A toy has two identical reduction drives. This piece carries motor, gears and angle sensor. Datum: output axis at (0, 0); z runs toward the lid.

- Output shaft: 2.5 mm steel, turning, out at both ends. Its first gear starts at z = 3.
- Idler pin: 2.5 × 16 mm, fixed, at (12.95, 0), z = −3.4 to 12.6. It must not work out.
- Gears on both axes: 20.7 mm across, within z = 0.4 to 11.8. Tooth force up to 10 N.
- Motor: axis at (8.56, 11.70), front at z = −1.6, body toward −z. Can 20.1 mm, 15.1 over its flats, front boss 6.1 mm. Its shaft ends at z = 7.4 and carries a pinion, 6.2 mm across, at z = 0.2 to 4.2.
- Sensor: 11 × 11 × 2.1 mm, on the output axis behind z = −1.6.
- Lid: meets at z = 12, with 2.2 × 6.5 mm screws at (6.5, −12.6) and (−6.6, 13.4). Behind these, at one of the two drives, the toy's body has 5.1 mm sockets. Two things locate the lid: its blind hole over the idler pin's end, and an 8.4 mm plug on the motor's axis, which enters the chamber by 1.2 mm.
- Greased for life; 600,000 a year.

All axes are parallel, so one ABS cup with a 1.6 mm floor can locate them all and still draw straight from its mould. Its chamber follows the gears at 10.9 mm radius, 0.55 mm clear of their tips. Round the motor's pinion the radius is 4 mm, 0.9 mm clear; the draft opens that to 8.5 mm across at the mouth, which takes the lid's plug.

The output shaft runs in a plain 2.6 mm bore. The free space under its first gear lets that bearing grow to 4.4 mm long. The idler pin is pressed into a blind hole, 0.04 mm tight, so it cannot creep out behind.

Behind the floor a socket 9 mm deep holds the motor. Only its innermost 3 mm grip the can; the rest is slightly wider and tapered, to guide it in. The motor's flats face the output axis. With a 1.35 mm wall that leaves 14.5 − 7.55 − 1.35 = 5.6 mm, just enough for half the sensor. Two small ribs hold the sensor's sides.

The screw bosses run on 3 mm behind the floor as 5 mm pegs, which locate the case where the toy's body has sockets for them.

The part in CadQuery (millimetres):

```python
"""Gear case."""

import math
import cadquery as cq

PLAY = 0.1
DRAFT = 0.6
LEAD_IN = 0.4
SMALL_SCREW = (2.2, 6.5, 4.2, 1.8)
PILOT = 0.8
MODULE = 0.5
GEAR_PLAY, GEAR_CLOSE = 0.1, 0.05  # the centres stand closer by so much: with all play taken up, the last mesh keeps a contact ratio of 1.2
MOTOR_TEETH, PINION_TEETH, WHEEL_TEETH = 10, 12, 40
LAYER = 2.6
FIRST_LAYER = 0.4
SHAFT_D = 2.5
IDLER_ENDS = (-3.4, 12.6)
CASE_WALL = 1.6
CASE_DEPTH = 12
CASE_R = 10.9
CASE_BOSSES, CASE_BOSS_D, CASE_BOSS_BACK = [(6.5, -12.6), (-6.6, 13.4)], 5, 3
MOTOR_D = 20.1
MOTOR_FLATS = 15.1
MOTOR_BOSS = 6.1
MOTOR_SOCKET = 9
MOTOR_FROM_OUTPUT = 14.5
SENSOR = (11, 11, 2.1)
IDLER_AT = MODULE * (PINION_TEETH + WHEEL_TEETH) / 2 - GEAR_CLOSE
MOTOR_ANGLE = math.degrees(math.acos((IDLER_AT**2 + MOTOR_FROM_OUTPUT**2 - (MODULE * (MOTOR_TEETH + WHEEL_TEETH) / 2) ** 2) / (2 * IDLER_AT * MOTOR_FROM_OUTPUT)))


def polar(r, angle, at=(0, 0)):
    return at[0] + r * math.cos(math.radians(angle)), at[1] + r * math.sin(math.radians(angle))


def post(at, d, h0, h1, draft=0):
    """A round slab. It widens from h0 to h1 by the draft, or narrows if that is negative."""
    base = cq.Plane(origin=(*at, h0), xDir=(0.8, 0.6, 0), normal=(0, 0, math.copysign(1, h1 - h0)))
    height = abs(h1 - h0)
    if draft:
        solid = cq.Solid.makeCone(d / 2, d / 2 + math.tan(math.radians(draft)) * height, height)
    else:
        solid = cq.Solid.makeCylinder(d / 2, height)
    return solid.moved(base.location)


def lead_in(at, d, h0, way=1):
    """The chamfer at the mouth of a bore that runs on from h0."""
    return post(at, d + 2 * LEAD_IN, h0, h0 + way * 2 * LEAD_IN, -45)


MOTOR_AT = polar(MOTOR_FROM_OUTPUT, MOTOR_ANGLE)
MOTOR_PLACE = cq.Plane(origin=(*MOTOR_AT, -CASE_WALL), xDir=(*polar(1, MOTOR_ANGLE + 90), 0), normal=(0, 0, 1))


def chamber(by, h0, h1, draft):
    """The room round the gears."""
    return [post(at, 2 * (r + by), h0, h1, draft) for at, r in (((0, 0), CASE_R), ((IDLER_AT, 0), CASE_R), (MOTOR_AT, 4))]


def case_block(h0, h1, draft=0):
    return [*chamber(CASE_WALL, h0, h1, draft), *(post(at, CASE_BOSS_D + 0.6, h0, h1, draft) for at in CASE_BOSSES)]


def motor_outline(plane, by=0):
    """The motor's round outline with two flats, drawn on a workplane."""
    r, y = MOTOR_D / 2 + by, MOTOR_FLATS / 2 + by
    x = math.sqrt(r**2 - y**2)
    return (
        plane.moveTo(-x, -y)
        .lineTo(x, -y)
        .threePointArc((r, 0), (x, y))
        .lineTo(-x, y)
        .threePointArc((-r, 0), (-x, -y))
        .close()
    )


def motor_block(by, h0, h1, taper=0):
    """The motor's outline from h0 to h1, narrower on the way by the taper."""
    base = motor_outline(cq.Workplane(MOTOR_PLACE).workplane(offset=h0), by)
    if not taper:
        return base.extrude(h1 - h0)
    far = by - math.tan(math.radians(taper)) * abs(h1 - h0)
    return motor_outline(base.workplane(offset=h1 - h0), far).loft(ruled=True)


first, *others = case_block(-CASE_WALL, CASE_DEPTH, -DRAFT)
case = cq.Workplane(obj=first)
for solid in others:
    case = case.union(solid)
case = case.union(motor_block(1.35, 0, -MOTOR_SOCKET, taper=1.5))
case = case.union(motor_block(1.35, 0, CASE_WALL))
for at in CASE_BOSSES:
    case = case.union(post(at, CASE_BOSS_D, 0, -CASE_WALL - CASE_BOSS_BACK))
for room in chamber(0, 0, CASE_DEPTH, 1.2):
    case = case.cut(room)
case = case.cut(motor_block(-0.02, 0, -3))  # grips the motor's can
case = case.cut(motor_block(0.12, -MOTOR_SOCKET, -3, taper=1))
case = (
    case.union(post((0, 0), 4.7, 0, FIRST_LAYER + LAYER - 0.2, -2))
    .union(post((IDLER_AT, 0), 5, 0, FIRST_LAYER - 0.2))
    .union(post((IDLER_AT, 0), 4.7, 0, IDLER_ENDS[0] - 1, -2))
)
# the sensor lies between these and the motor's socket
case = case.union(
    cq.Workplane("XY", origin=(0, 0, -CASE_WALL))
    .transformed(rotate=(0, 0, MOTOR_ANGLE))
    .pushPoints([(0, y * (SENSOR[1] + PLAY + 1.2) / 2) for y in (-1, 1)])
    .rect(7, 1.2)
    .extrude(-1.6)
)
for at, d in (((0, 0), SHAFT_D + GEAR_PLAY), ((IDLER_AT, 0), SHAFT_D - 0.04), (MOTOR_AT, MOTOR_BOSS + PLAY)):
    case = case.cut(post(at, d, IDLER_ENDS[0], LAYER + 1))
case = case.cut(lead_in((0, 0), SHAFT_D, FIRST_LAYER + LAYER - 0.2, -1))
case = case.cut(lead_in((IDLER_AT, 0), SHAFT_D, FIRST_LAYER - 0.2, -1))
for at in CASE_BOSSES:
    case = case.cut(post(at, PILOT * SMALL_SCREW[0], CASE_DEPTH, -2.5, -DRAFT))

result = case
```
